A pair of angular contact bearings, 28 mm outside, carries a ball screw's thrust of up to 1,015 N, and this part holds their outer rings in the housing. With the rings' rear face as datum, the floor of a 44 mm wide recess lies 1 mm behind it and has four M3 threads on a 36 mm circle; a 17 mm spacer turns in the middle, and a 22 mm lock nut turns from 5.5 mm back. The pair may be up to 0.5 mm short, and must still be clamped. We need 1,000 a year.

Clamping must reach the rings before the flange meets the housing. The 1.8 mm nose holds the flange 0.8 mm clear of the recess floor when the pair is full width, and 0.3 mm when it is 0.5 mm short.

The part is round, so it is turned from C45, drilled, ground on its faces and blackened. Parallel faces press the ring evenly.

The nose is 27.8 mm across in the 28 mm bore. With a 23.5 mm opening it bears on 173 mm², so peak thrust gives 6 MPa. The opening clears the spacer by 3.25 mm all round.

The flange is 43 mm across and 3 mm thick, which ends 0.7 mm short of the lock nut. Each M3 screw sees 1,015 / 4 = 254 N from the thrust.

The model, in build123d:

```python
"""Retainer."""

from collections import namedtuple
from build123d import *

Holes = namedtuple("Holes", "at way d depth tapped sink run_out", defaults=[False, None, 3])  # run_out: pitches of core hole under a thread
DOWN = (0, 0, -1)
SIDES = (-1, 1)
PITCH = {3: 0.5, 4: 0.7, 5: 0.8, 6: 1, 8: 1}
RETAINER_D, RETAINER_T, RETAINER_NOSE, NOSE_D, RETAINER_CIRCLE, ABUTMENT_D = 43, 3, 1.8, 27.8, 36, 23.5  # the nose still clamps a pair 0.5 under size
RETAINER_SPOTS = [(a * RETAINER_CIRCLE / 8**0.5, b * RETAINER_CIRCLE / 8**0.5) for a in SIDES for b in SIDES]
RETAINER_HOLES = Holes([(*p, RETAINER_NOSE + RETAINER_T) for p in RETAINER_SPOTS], DOWN, 3.4, RETAINER_T)
ABOVE, BELOW = (Align.CENTER, Align.CENTER, Align.MIN), (Align.CENTER, Align.CENTER, Align.MAX)


def seats(holes, out=0):
    """The mouths of the holes, z pointing out of the metal."""
    return [Plane(p, z_dir=-Vector(holes.way)).offset(out).location for p in holes.at]


def drill(*patterns, lead_in=0):
    for holes in patterns:
        with Locations(*seats(holes)):
            Cylinder(holes.d / 2, holes.depth, align=BELOW, mode=Mode.SUBTRACT)
            if holes.tapped:
                Cylinder((holes.d - PITCH[holes.d]) / 2, holes.depth + holes.run_out * PITCH[holes.d], align=BELOW, mode=Mode.SUBTRACT)
            if holes.sink:
                Cylinder(holes.sink[0] / 2, holes.sink[1], align=BELOW, mode=Mode.SUBTRACT)
            if lead_in:
                Cone(holes.d / 2 - lead_in, holes.d / 2 + lead_in, 2 * lead_in, align=BELOW, mode=Mode.SUBTRACT)


with BuildPart() as retainer:
    Cylinder(NOSE_D / 2, RETAINER_NOSE, align=ABOVE)
    with Locations((0, 0, RETAINER_NOSE)):
        Cylinder(RETAINER_D / 2, RETAINER_T, align=ABOVE)
    Hole(ABUTMENT_D / 2)
    drill(RETAINER_HOLES)

result = retainer.part
```
